- Holds four insulated busbars at their pitch where they leave a 630 A trunking elbow for a joint pack. Two at each end, on the upper and lower bar edges: 8,000 a year. Costly tooling must also serve our straight lengths.
- Datum: end wall's inner face, x outward; all centred on the pack.
- Copper bars 5 mm thick; over film 6 x 51 mm, edge radius 2.5 mm. They touch until x = 6 and run parallel at 16 mm pitch from x = 29. Film ends and the joint pack's grip begins at x = 50.
- Earthed plates either side: 71 mm between inner faces.
- End wall: 3 mm thick, window 28 x 58 mm, later filled with polyurethane to x = 5.
- 690 V, 8 kV impulse: 14 mm creepage from bare copper to earth.
- 40 kA fault peak; bars briefly at 123 °C.

The spacer must insulate and keep its shape at 123 °C, where BMC, a thermoset, doesn't soften. The comb is compression moulded in two halves that part under the shelf.

A fault pushes a bar with at most 2e-7 x 40,000² / 0.006 = 53 kN/m. Over the 50 mm between wall and joint pack, 5 mm copper bends under 0.1 mm. The teeth leave 0.2 to 0.3 mm beside each bar's flat faces, so they locate it and needn't brace it.

The teeth stand at x = 34 to 40, where the bars are parallel. That leaves 10 mm of film; with about 8 mm across the end tooth, creepage to earth is about 18 mm.

Teeth reach down 12 mm, past the bars' rounded edges. Their last 3 mm taper at 20° to find bars slightly out of place. A rib doubles the 2.5 mm shelf above them. The 22 mm tail leaves polyurethane 3 mm each side to trap it.

CAD program (CadQuery, mm):

```python
"""Tip spacer. A comb, pressed onto the bars' edges to set their pitch; its tail is trapped in the throat.

x and y are the brief's; z = 0 is the shelf's underside, which lies on the bars' film 25.5 mm from the pack's centre.
"""

import math

import cadquery as cq

POLES = ["L1", "L2", "L3", "N"]  # from the outside of the turn inward
BAR_T = 5
SLEEVE_T = 0.5  # four layers of film
PACK_PITCH = BAR_T + 2 * SLEEVE_T
TIP_PITCH = 16
EAR_T = 3
EAR_SPAN = 77
SHELF_T, TAIL_L, TAIL_W = 2.5, 8, 22
TOOTH_X, TOOTH_L, TOOTH_H, TOOTH_R = 34, 6, 9, 2
LEAD_H, LEAD_ANGLE, DRAFT = 3, 20, 1
BAR_PLAY, EAR_PLAY = 0.15, 0.4
TOOTH_W, SPACER_W = TIP_PITCH - PACK_PITCH - 2 * BAR_PLAY, EAR_SPAN - 2 * EAR_T - 2 * EAR_PLAY

outline = [(0, TAIL_W / 2), (TAIL_L, TAIL_W / 2), (TOOTH_X, SPACER_W / 2), (TOOTH_X + TOOTH_L, SPACER_W / 2)]
end_w = (SPACER_W + TOOTH_W - len(POLES) * TIP_PITCH) / 2


def teeth_profile(inset=0):
    """The outlines of all the teeth, drawn in by inset."""
    return (
        cq.Sketch()
        .rarray(1, TIP_PITCH, 1, len(POLES) - 1)
        .rect(TOOTH_L - 2 * inset, TOOTH_W - 2 * inset)
        .reset()
        .rarray(1, SPACER_W - end_w, 1, 2)
        .rect(TOOTH_L - 2 * inset, end_w - 2 * inset)
        .reset()
        .vertices()
        .fillet(TOOTH_R - inset)
        .reset()
    )


shelf = cq.Workplane("XY").polyline([(x, -y) for x, y in outline] + outline[::-1]).close().extrude(SHELF_T)

# a rib ties the teeth together
rib = (
    cq.Workplane("XY", origin=(TOOTH_X + TOOTH_L / 2, 0, SHELF_T))
    .rect(TOOTH_L, SPACER_W)
    .extrude(SHELF_T, taper=DRAFT)
)

# the teeth point down, each with a tapered lead at its tip
down = cq.Plane(origin=(TOOTH_X + TOOTH_L / 2, 0, 0), xDir=(1, 0, 0), normal=(0, 0, -1))
teeth = cq.Workplane(down).placeSketch(teeth_profile()).extrude(TOOTH_H, taper=DRAFT)
leads = (
    cq.Workplane(down)
    .workplane(offset=TOOTH_H)
    .placeSketch(teeth_profile(TOOTH_H * math.tan(math.radians(DRAFT))))
    .extrude(LEAD_H, taper=LEAD_ANGLE)
)

result = shelf.union(rib).union(teeth).union(leads)
```
